The drive axle of a tracked carrier lies in three saddles on the frame. Each saddle needs a cap that holds the axle housing and stops it turning.

The datum is the axle's centre. The housing is a steel tube 75 mm in diameter. The saddle stands behind it, with a flat front face 5 mm behind the centre, 80 mm wide along the axle and 160 mm high. It has four M12 threads, 21 mm to each side and 68 mm above and below the centre.

The track's pull presses the housing into the saddle. The cap's real work is the reaction to the drive: up to 1,400 N m about the axle, in both directions. The housing must come off the frame with spanners. Mud and water reach everything. 900 a year.

A torque of 1,400 N m on bolts 136 mm apart pulls at one ear with 1,400 / 0.136 = 10.3 kN. Friction alone would not hold a painted tube against that, so the cap is to be welded to the tube, and its ears carry the torque to the bolts.

It is bent from 80 × 10 mm flat bar in S355. The middle wraps the 75 mm tube over about 150°, then turns through two bends of 10 mm inside radius into flat ears, 160 mm over all. The ears lie against the saddle's face.

The worst section is where the cap leaves the tube, 27 mm from the bolts: 10,300 × 27 / 1,333 = 208 MPa. Bar 8 mm thick would reach 326 MPa, too near the yield point of 355.

The four holes are 13.5 mm, which gives the M12 bolts some room after welding. Bending bar needs only a simple tool at this volume and leaves no joint in the loaded bend. The bar must be bent hot, at about 900 °C, and left to cool in still air: bent cold to an inside radius of 10 mm, its outer skin would stretch by 5 / 15 = 33%, where S355 is warranted for about 22%, and could crack.

The model, in build123d:

```python
"""Clamp cap, about the axle's centre: Z runs along the axle, Y points up and X to the saddle."""

import math
from build123d import *

def facing(point, normal):
    return Location(Plane(point, z_dir=normal))


AXLE_TUBE_D = 75
CLAMP_W, CLAMP_H, CAP_T, CAP_BEND_R = 80, 160, 10, 15  # each cap is welded to its axle tube while bolted to a saddle of the frame's jig; its ears take the drive's reaction
CAP_R = (AXLE_TUBE_D + CAP_T) / 2
CAP_ANGLE = math.degrees(math.acos(CAP_BEND_R / (CAP_R + CAP_BEND_R)))
CAP_EAR = CLAMP_H / 2 - (CAP_R + CAP_BEND_R) * math.sin(math.radians(CAP_ANGLE))
CLAMP_BOLTS = [(x, z) for x in (-21, 21) for z in (-68, 68)]
CLAMP_HOLE = 13.5

with BuildPart() as cap:
    with BuildSketch():
        with BuildLine() as middle:
            ear = Line((0, -CLAMP_H / 2), (0, CAP_EAR - CLAMP_H / 2))
            for radius, angle in ((CAP_BEND_R, CAP_ANGLE), (CAP_R, -2 * CAP_ANGLE), (CAP_BEND_R, CAP_ANGLE)):
                ear = JernArc(ear @ 1, ear % 1, radius, angle)
            Line(ear @ 1, (0, CLAMP_H / 2))
        add(Face(middle.wire().offset_2d(CAP_T / 2)))
        Rectangle(2 * CLAMP_H, CLAMP_H, mode=Mode.INTERSECT)
    extrude(amount=CLAMP_W / 2, both=True)
    with Locations(*[facing((0, up, along), (-1, 0, 0)) for along, up in CLAMP_BOLTS]):
        Cylinder(CLAMP_HOLE / 2, CLAMP_W, mode=Mode.SUBTRACT)

result = cap.part
```
